Hidden inside a bench vise's hollow mount, this piece locks the vise against turning. Two bolts draw it up under the mount's lip. Heights are from the bench top.

- The mount's cavity is 203 mm across at the bench and 200 mm at 42 mm height. The lip above it has a 184 mm bore.
- Under the lip are 96 radial vee teeth, with 45 degree flanks and their pitch plane at 40 mm. They must hold 500 N m.
- Two M12 carriage bolts stand opposite each other, 82 mm from the swivel axis. Their heads are 30 mm across and 6.5 mm high, below this piece; their square necks measure up to 12.7 mm and must not turn.
- Each bolt pulls with up to 13 kN.
- The vise's spigot reaches down to 43 mm. Slackening lowers the piece by 3.5 mm, which must free it.
- 2,000 a year.

The bolts pull at 82 mm radius and the lip resists at about 95 mm, so each bolt twists the ring with 13 kN x 13 mm = 169 N m. That sets the depth. I make it 16 mm; at 8 mm the section modulus would be a quarter and the stress about four times as high.

Ductile iron, sand cast with its teeth, avoids cutting 96 vees. The 45 degree flanks cam the ring into the nearest mesh as it rises. Crests are rounded to 0.5 mm, and at the rim the teeth overlap by 2.8 mm, so the 3.5 mm drop clears them.

The ring is 196 mm across, 2 mm clear of the cavity at its narrowest, with a 140 mm bore. Inside the teeth it keeps its full 16 mm depth, out to 180 mm across. Two 13 mm square holes are drilled and broached for the bolts' necks. The ring is blackened.

The model, in FreeCAD:

```python
"""Clamp ring. Drawn up into the teeth under the base's lip by the two lock bolts. z = 0 is its underside, 25.6 mm above the bench when locked."""

import math
import FreeCAD as App
import Part
from FreeCAD import Vector

DRAFT = 1.5
SLOPE = math.tan(math.radians(DRAFT))
SKIRT_D = 203
TEETH, TEETH_D = 96, 179  # cast under the lip and on the ring; they mesh every 3.75 degrees, and so at a quarter turn
TOOTH_H, TOOTH_CREST_R = 4, 0.5  # flanks at 45 degrees run up to a narrow round crest, and cam the ring into mesh
RING_D, RING_BORE, RING_T, RING_SQUARE = 196, 140, 16, 13  # deep, so that the bolts don't twist it; the square takes a DIN 603 neck of up to 12.7
RING_STEP_D, RING_TOOTH_Z = 180, RING_T - 1.6  # its toothed rim, and the teeth's pitch plane
LOCK_Y = 82


def swivel_teeth():
    """Radial vee teeth that point down from their pitch plane z = 0. They deepen outward with their pitch, so no land is left between them."""
    rise = math.tan(math.radians(90 / TEETH))
    tangent = TOOTH_CREST_R / math.sqrt(2)  # where the crest's arc meets the flanks, across and up from the sharp corner
    a = Vector(0, -TOOTH_H, TOOTH_H)
    b = Vector(0, -tangent, tangent)
    crest = Vector(0, 0, TOOTH_CREST_R * (math.sqrt(2) - 1))
    c = Vector(0, tangent, tangent)
    d = Vector(0, TOOTH_H, TOOTH_H)
    section = Part.Wire([
        Part.LineSegment(a, b).toShape(),
        Part.Arc(b, crest, c).toShape(),
        Part.LineSegment(c, d).toShape(),
        Part.LineSegment(d, a).toShape(),
    ])
    length = (SKIRT_D - TEETH_D) / 2
    tooth = Part.Face(section).extrude(Vector(length, 0, -rise * length))
    tooth = tooth.translated(Vector(TEETH_D / 2, 0, -rise * TEETH_D / 2))
    return [tooth.rotated(Vector(0, 0, 0), Vector(0, 0, 1), k * 360 / TEETH) for k in range(TEETH)]


def ring_casting():
    """A flat ring whose rim carries the same teeth as the base, half a pitch on."""
    lean, rim = RING_T * SLOPE, RING_TOOTH_Z - TOOTH_H / 2
    teeth = [
        tooth.rotated(Vector(0, 0, 0), Vector(0, 0, 1), 180 / TEETH)
        .rotated(Vector(0, 0, 0), Vector(1, 0, 0), 180)
        .translated(Vector(0, 0, RING_TOOTH_Z))
        for tooth in swivel_teeth()
    ]
    profile = [(RING_BORE / 2, 0), (SKIRT_D / 2, 0), (SKIRT_D / 2, rim), (RING_STEP_D / 2 + lean, rim),
               (RING_STEP_D / 2, RING_T), (RING_BORE / 2 + lean, RING_T), (RING_BORE / 2, 0)]
    outline = Part.makePolygon([Vector(x, 0, z) for x, z in profile])
    ring = Part.Face(outline).revolve(Vector(0, 0, 0), Vector(0, 0, 1), 360)
    return ring.multiFuse(teeth).common(Part.makeCone(RING_D / 2, RING_D / 2 - lean, RING_T))


squares = [
    Part.makeBox(RING_SQUARE, RING_SQUARE, RING_T, Vector(-RING_SQUARE / 2, y - RING_SQUARE / 2, 0))
    for y in (-LOCK_Y, LOCK_Y)
]

result = ring_casting().cut(squares).removeSplitter()
Part.show(result)
```
